- Carries the 10 mm deck of a 10 t cart from girder to girder. Four places per cart, 240 a year, and one pattern should serve all.
- Datum for the busiest place: cart centre line x = 0, underside of the deck z = 0, and y = 0 on a line 1,400 from the cart's middle, +y toward the cart's end.
- Girder faces at x = ±963.
- Between x = ±450 the fixed deck ends at y = 20; outside them it runs on. A removable cover starts at y = 22, must rest here too, and is held by M10 screws at x = ±300, y = 48.
- Steel conduits, 21.3 outside, pass along y at z = -93: at x = ±290.5 and x = 850. At two of the places the member faces the other way round.
- Load: about 40 kN spread along its length.
- Welded into a painted frame.

Forty kilonewtons over a 1,926 span bend the member with 40 x 1.926 / 8 = 9.6 kN m. A UPN 200 has a section modulus of 191 cm3, so it sees 50 MPa, which suits S235. Sawn channel needs only a cut and some holes, where a welded section would need long seams. A 200 x 75 channel with 10 throughout is not a standard rolled size, and would have only 184 cm3.

The UPN has an 8.5 web and tapered flanges of 11.5. Flange and root radius together reach 24.4 in from the outer face, so a notch of 11, enough for a plain flange of 10, would foul them. The designers of the ribs and drive cheeks that reach in between the flanges are therefore asked for notches 25 deep and 68 long, and for ends that reach 1.5 further, to the thinner web. Cable clips knocked on over a lower flange must fit 8.5 to 11.5, not a plain 10.

The back stands at y = 0 and the 75 flange points to the cart's end. Between x = ±450 it carries 20 of the fixed deck and 53 of the cover, with the two M10 threads tapped straight into the flange, which is 10.7 thick there.

Conduit holes of 22 lie close to mid-height, where bending stress is low. They are drilled at ±290.5 and at both ±850, although only one outer conduit exists. The pattern therefore fits whichever way the channel faces.

The model, in OpenSCAD:

```openscad
// Crossmember: x runs down from its mid-height, which lies 100 under the deck's underside, y from its back toward the cart's end, z along it.

$fn = 96;
eps = 0.1;

SIDES = [-1, 1]; // left and right
LENGTH = 3800;
WIDTH = 2100;
HEIGHT = 540;
PLATE = 10; // deck, end plates and ribs
UNDER = HEIGHT - PLATE; // underside of the deck
INSIDE = LENGTH / 2 - PLATE; // inner face of an end plate
BAND_W = 75;
HATCH_SCREW_X = 300;
SERVICE_L = 470;
SERVICE_SCREW = 28;
SERVICE_Y = SERVICE_L / 2 - INSIDE;
WEB = 12;
GIRDER_OUT = WIDTH / 2 - BAND_W;
GIRDER_IN = GIRDER_OUT - WEB;
// UPN 200; its flange is measured at half the width
CROSS_H = 200;
CROSS_W = 75;
CROSS_WEB = 8.5;
CROSS_FLANGE = 11.5;
CROSS_TAPER = 0.08;
CROSS_ROOT_R = 11.5;
CROSS_TOE_R = 6;
FAR_Y = 1400;
CONDUIT_D = 21.3;
CONDUIT_HOLE = 22;
SIGNAL_X = 850;
CELL_W = 83;
CELL_H = 335;
POLE_H = 20;
CELL_COLUMNS = 8;
LUG_D = 14;
TRAY_T = 5;
TRAY_Z = 70;
POLE_Z = TRAY_Z + TRAY_T + CELL_H + POLE_H;
POWER_X = (CELL_COLUMNS - 1) * CELL_W / 2;
CONDUIT_Z = POLE_Z + LUG_D / 2;

// A whole outline from its right half.
function mirrored(points) =
    concat(points, [for (i = [len(points) - 1 : -1 : 0]) [-points[i][0], points[i][1]]]);

// A rolled channel's section about its back, tapered flanges toward +y.
module channel(height, width, web, flange, taper, root_r, toe_r) {
    toe = flange - taper * width / 2;
    root = flange + taper * (width / 2 - web);
    difference() {
        translate([-height / 2, 0])
            square([height, width + 1]);
        // the space between the flanges, widening beyond their toes
        offset(r = root_r) offset(delta = -root_r)
            offset(r = -toe_r) offset(delta = toe_r)
                polygon(mirrored([
                    [height / 2 - root, web],
                    [height / 2 - toe, width],
                    [height, width],
                    [height, 2 * width]
                ]));
    }
}

SERVICE_SCREWS = [for (s = SIDES) [s * HATCH_SCREW_X, SERVICE_L / 2 - SERVICE_SCREW]];
HOLE_Z = CONDUIT_Z + (CONDUIT_HOLE - CONDUIT_D) / 2; // a conduit lies in the bottom of its holes
CROSS_HOLES = [for (x = [POWER_X, SIGNAL_X]) for (s = SIDES)
    [UNDER - CROSS_H / 2 - HOLE_Z, s * x]]; // below the middle, along
SERVICE_TAPS = [for (p = SERVICE_SCREWS) [-CROSS_H / 2, -SERVICE_Y - p[1] - FAR_Y, p[0]]];

difference() {
    linear_extrude(height = 2 * GIRDER_IN, center = true)
        channel(CROSS_H, CROSS_W, CROSS_WEB, CROSS_FLANGE, CROSS_TAPER, CROSS_ROOT_R, CROSS_TOE_R);
    for (p = CROSS_HOLES)
        translate([p[0], -eps, p[1]])
            rotate([-90, 0, 0])
                cylinder(d = CONDUIT_HOLE, h = CROSS_WEB + 2 * eps);
    for (at = SERVICE_TAPS)
        translate(at)
            rotate([0, 90, 0])
                translate([0, 0, -eps])
                    cylinder(d = 10, h = CROSS_FLANGE + eps); // M10, right through the flange
}
```
